A toy robot rocks its arms as it walks, about 14° each way. Children also pose them or hold them still. Design the left arm, with a fixed elbow and a claw-like hand. Distances are out from the robot's middle, along the shoulder axis.
- A driven journal of Ø6 mm ends in a shoulder at 31.8 mm. A Ø4.5 stub goes on to 37.2 mm, where a Ø6.5 screw flange closes it.
- A coil spring, Ø6.2 outside and 4.2 mm long as fitted, pushes inward from that flange with 3.5 N.
- The arm must follow the journal, yet slip at about 5 N mm.
- A cover cap of Ø20.4, with a Ø19.4 spigot 2 mm long, seats at 41 mm.
- The body's side is at 24.7 mm.
- The hand stays within 65 mm of the axis.
- It survives an 850 mm drop.
- 100,000 a year.

The slipping shoulder decides the middle of the part. A 1.2 mm web lies against the journal's shoulder, with a Ø4.7 hole for the stub, and the spring presses on its outer face. Friction acts on both faces: 3.5 N × 0.26 × (2.6 + 2.85) mm = 5 N mm, with the coefficient to be tested. A sleeve 6.7 mm long runs on the journal, so the arm cannot wobble on the thin web.

Round the web stands a Ø22 drum. Its outer pocket, Ø19.6 at the mouth, takes the cap and hides spring and screw. The drum ends at 25.1 mm, 0.4 mm clear of the body.

Upper arm, forearm and hand are one channel in moulded ABS, open toward the body. That keeps the arm light on its friction seat and lets the mould open without slides. The elbow is bent 47°, and the hand ends about 60 mm from the axis. Raised strips, rivets and a shallow cleft dress the outside.

The part in CadQuery (millimetres):

```python
"""Left arm."""

import math
import cadquery as cq

wall = 1.2
draft = 1
shoulder_journal_d = 6
drum_r, drum_x = 11, (25.1, 41)
arm_x, arm_face_x = 31.8, 38.5
upper_arm, upper_arm_w, elbow_bend, elbow_r, elbow_x = 22.8, 21, 47, 6.6, 41
forearm, forearm_w = 31, 13
hand_x, hand_length, hand_w, wrist_w = 42, 21, 17.4, 14.4
strip_proud, upper_strip_w, fore_strip_w = 0.6, 6, 3.6
rivet_r, rivet_pitch, rivet_count, rivet_rows = 0.7, 2.1, 6, 8
upper_rivet_count, upper_rivet_rows = 3, 10
elbow_edge_r, elbow_pin = 0.8, (2, 4.5)  # the pin inside the elbow is diameter and length
claw_pivot, claw_pivot_r, cleft_start, cleft_w, cleft_depth = 4.5, 1.1, 8, 1.6, 0.4  # from the wrist
stub_d = 4.5


def tan(angle):
    return math.tan(math.radians(angle))


def beside(x):
    """The sketch plane (y, z) at x; it extrudes toward the robot's left."""
    return cq.Workplane("YZ", origin=(x, 0, 0))


def forearm_plane(x):
    """The sketch plane at the elbow, with u along the forearm."""
    angle = math.radians(180 - elbow_bend)
    return cq.Workplane(cq.Plane((x, -upper_arm, 0), (0, math.cos(angle), math.sin(angle)), (1, 0, 0)))


def oblong(u0, u1, v0, v1, radius=0):
    return [(u0, v0, radius), (u1, v0, radius), (u1, v1, radius), (u0, v1, radius)]


def outline(plane, corners, inset=0):
    """A counterclockwise outline of straight lines with rounded corners, moved inward by inset."""
    points = [cq.Vector(u, v) for u, v, _ in corners]
    turns = []
    for k, corner in enumerate(corners):
        come = (points[k] - points[k - 1]).normalized()
        go = (points[(k + 1) % len(points)] - points[k]).normalized()
        turn = math.atan2(come.cross(go).z, come.dot(go))
        inward = cq.Vector(0, 0, 1).cross(come + go).normalized()
        at = points[k] + inward * (inset / math.cos(turn / 2))
        radius = max(corner[2] - inset, 0)
        reach = radius * math.tan(turn / 2)
        turns.append((at - come * reach, at + inward * (radius / math.cos(turn / 2) - radius), at + go * reach))
    sketch = plane.moveTo(turns[0][0].x, turns[0][0].y)
    for k, (start, middle, end) in enumerate(turns):
        if k:
            sketch = sketch.lineTo(start.x, start.y)
        if (end - start).Length > 1e-6:
            sketch = sketch.threePointArc((middle.x, middle.y), (end.x, end.y))
    return sketch.close()


def drafted(plane, corners, depth, angle=draft, inset=0):
    """A drafted extrusion of an outline."""
    base = outline(plane, corners, inset)
    return outline(base.workplane(offset=depth), corners, inset + abs(depth) * tan(angle)).loft(ruled=True)


def cone(plane, at, d, depth, angle=draft):
    """A drafted pin or hole."""
    return (
        plane.center(*at)
        .circle(d / 2)
        .workplane(offset=depth)
        .circle(d / 2 - abs(depth) * tan(angle))
        .loft(ruled=True)
    )


wrist, tip = forearm - hand_length / 2, forearm + hand_length / 2


def arm_form(inset=0):
    """Upper arm, elbow, forearm and hand from their open side outward; with an inset, the room in them."""
    hand_corners = [
        (wrist, -wrist_w / 2, 1.5),
        (forearm - 1, -hand_w / 2 - 0.6, 16),
        (tip, -hand_w / 2 + 2.2, 6.6),
        (tip, hand_w / 2 - 2.2, 6.6),
        (forearm - 1, hand_w / 2 + 0.6, 16),
        (wrist, wrist_w / 2, 1.5),
    ]
    along = [
        (0, upper_arm_w / 2, 0),
        (-upper_arm, elbow_r - 0.2, 0),
        (-upper_arm, -elbow_r + 0.2, 0),
        (0, -upper_arm_w / 2, 0),
    ]
    fore = oblong(-inset, wrist + 3 + inset, -forearm_w / 2 + 0.2, forearm_w / 2 - 0.2)
    depth = arm_face_x - arm_x - inset
    elbow = cone(beside(arm_x), (-upper_arm, 0), 2 * (elbow_r + 0.2 - inset), elbow_x - arm_x - inset, 2)
    hand = drafted(forearm_plane(arm_x), hand_corners, hand_x - arm_x - inset, 4, inset)
    if not inset:
        elbow = elbow.faces(">X").edges().fillet(elbow_edge_r)
        hand = hand.faces(">X").edges().fillet(0.7)
    return (
        drafted(beside(arm_x), along, depth, 2, inset)
        .union(drafted(forearm_plane(arm_x), fore, depth, 2, inset))
        .union(elbow)
        .union(hand)
    )


arm = arm_form()

# raised strips with rows of rivets, the cleft of the claw and its pivot
fore_strip = (elbow_r - 1, wrist + 0.8)
upper_strip = (elbow_r - upper_arm - 1, 1 - drum_r)
arm = arm.union(
    forearm_plane(arm_face_x)
    .center(sum(fore_strip) / 2, 0)
    .rect(fore_strip[1] - fore_strip[0], fore_strip_w)
    .extrude(strip_proud)
)
arm = arm.union(
    beside(arm_face_x)
    .center(sum(upper_strip) / 2, 0)
    .rect(upper_strip[1] - upper_strip[0], upper_strip_w)
    .extrude(strip_proud)
)
arm = arm.union(
    forearm_plane(arm_face_x - 0.1)
    .center(wrist / 2 + elbow_r / 2 - 0.3, 0)
    .rarray(rivet_pitch, rivet_rows, rivet_count, 2)
    .sphere(rivet_r)
)
arm = arm.union(
    beside(arm_face_x - 0.1)
    .center((elbow_r - upper_arm - drum_r) / 2 - 0.9, 0)
    .rarray(rivet_pitch, upper_rivet_rows, upper_rivet_count, 2)
    .sphere(rivet_r)
)
arm = arm.union(forearm_plane(hand_x - 0.2).center(wrist + claw_pivot, 0).sphere(claw_pivot_r))
arm = arm.cut(arm_form(wall))
arm = arm.union(cone(beside(elbow_x - wall), (-upper_arm, 0), elbow_pin[0], -elbow_pin[1]))
arm = arm.cut(
    outline(
        forearm_plane(hand_x - cleft_depth),
        oblong(wrist + cleft_start, wrist + hand_length, -cleft_w / 2, cleft_w / 2, 0.7),
    ).extrude(1)
)

# shoulder drum: a web between two pockets, and a sleeve that runs on the driven journal
for end in drum_x:
    arm = arm.union(cone(beside(arm_x), (0, 0), 2 * drum_r, end - arm_x))
arm = (
    arm.cut(cone(beside(drum_x[1]), (0, 0), 2 * (drum_r - wall), arm_x + wall - drum_x[1]))
    .cut(cone(beside(drum_x[0]), (0, 0), 2 * (drum_r - wall), arm_x - drum_x[0]))
    .union(cone(beside(arm_x), (0, 0), shoulder_journal_d + 3, drum_x[0] - arm_x))
    .cut(cone(beside(arm_x), (0, 0), shoulder_journal_d + 0.1, drum_x[0] - arm_x, -0.6))
    .cut(beside(arm_x).circle((stub_d + 0.2) / 2).extrude(wall))
)

result = arm
```
